- Connects a large chain sprocket to the countershaft that lifts a combat robot's scoop. One piece.
- Datum: outer face of the shaft's ball bearing, flush with the plate that holds it. Distances run outward from there.
- Shaft: 15.98 mm, ending at 30 mm. It has a 5 mm wide key with round ends, from 1 to 26 mm, standing 2 mm proud.
- Bearing: the inner ring is 24.4 mm across and turns. The outer ring begins at 24.8 mm and stands still.
- Sprocket: 5 mm plate with its inner face at 19.5 mm, a 32 mm bore and six 6.6 mm holes on a 56 mm circle. Lightening holes begin 46 mm from the axis.
- Torque up to 73 N m, reversing; chain pull 0.9 kN.
- Must come off for repair.

The key decides the material. At 73 N m it pushes with 73 / 0.009 = 8.1 kN on a flank 2 mm high and 20 mm long, about 200 MPa. Aluminium would have little left for shocks, so the hub is turned from C45 and zinc plated.

A nose 23 mm across and 2 mm long touches only the bearing's inner ring. Behind it a 34 mm boss leads to a 70 mm flange, 7 mm thick, whose face at 19.5 mm locates the sprocket. A 31.95 mm spigot centres it and runs on to the shaft's end, so the hub grips the shaft over 30 mm.

The six flange holes are tapped M6 right through. The keyway is broached, and an M5 set screw in the boss presses on the key to hold the hub along the shaft. With the lift frame on the bench and the chain off, undo that screw and the hub slides off.

CAD program (CadQuery, mm):

```python
"""Red sprocket hub."""

import cadquery as cq

KEYS, KEY_ROOM = {12: (4, 2.5), 14: (5, 3), 16: (5, 3)}, 0.3  # DIN 6885: width and depth in the shaft
LEAD_IN = 0.5
PLATE_IN, PLATE_T = 70, 8
PLATE_OUT = PLATE_IN + PLATE_T
COUNTER_D = 16
COUNTER_END = 108
RED_X, RED_BORE, RED_PCD = 97.5, 32, 56
RED_FLANGE_D, RED_FLANGE_T, RED_BOSS = 70, 7, 34


def key_top(shaft_d):
    width, depth = KEYS[shaft_d]
    return shaft_d / 2 - depth + width


RED_SET_Z = 7


def keyway(shaft_d, length):
    """A hub's keyway toward +x, DIN 6885."""
    return cq.Workplane("XY").box(key_top(shaft_d) + KEY_ROOM, KEYS[shaft_d][0], length, centered=(False, True, False))


face, length, spigot = RED_X - PLATE_OUT, COUNTER_END - PLATE_OUT, RED_BORE / 2 - 0.025
back = face - RED_FLANGE_T

hub = (
    cq.Workplane("XZ")
    .polyline([
        (COUNTER_D / 2, 0), (11.5, 0), (11.5, 2),
        (RED_BOSS / 2 - LEAD_IN, 2), (RED_BOSS / 2, 2 + LEAD_IN), (RED_BOSS / 2, back),
        (RED_FLANGE_D / 2 - LEAD_IN, back), (RED_FLANGE_D / 2, back + LEAD_IN),
        (RED_FLANGE_D / 2, face - LEAD_IN), (RED_FLANGE_D / 2 - LEAD_IN, face),
        (spigot, face), (spigot, length - LEAD_IN), (spigot - LEAD_IN, length), (COUNTER_D / 2, length),
    ])
    .close()
    .revolve(360, (0, 0, 0), (0, 1, 0))
)
hub = hub.cut(keyway(COUNTER_D, length))

# A set screw on the +x side
set_screw = (
    cq.Workplane("YZ", origin=(RED_BOSS / 2, 0, RED_SET_Z))
    .circle(5 / 2)
    .extrude(-(RED_BOSS - COUNTER_D) / 2)
)
hub = hub.cut(set_screw)

# Sprocket screws through the flange
screws = (
    cq.Workplane("XY", origin=(0, 0, back))
    .polarArray(RED_PCD / 2, 30, 360, 6)
    .circle(6 / 2)
    .extrude(RED_FLANGE_T)
)
hub = hub.cut(screws)

result = hub
```
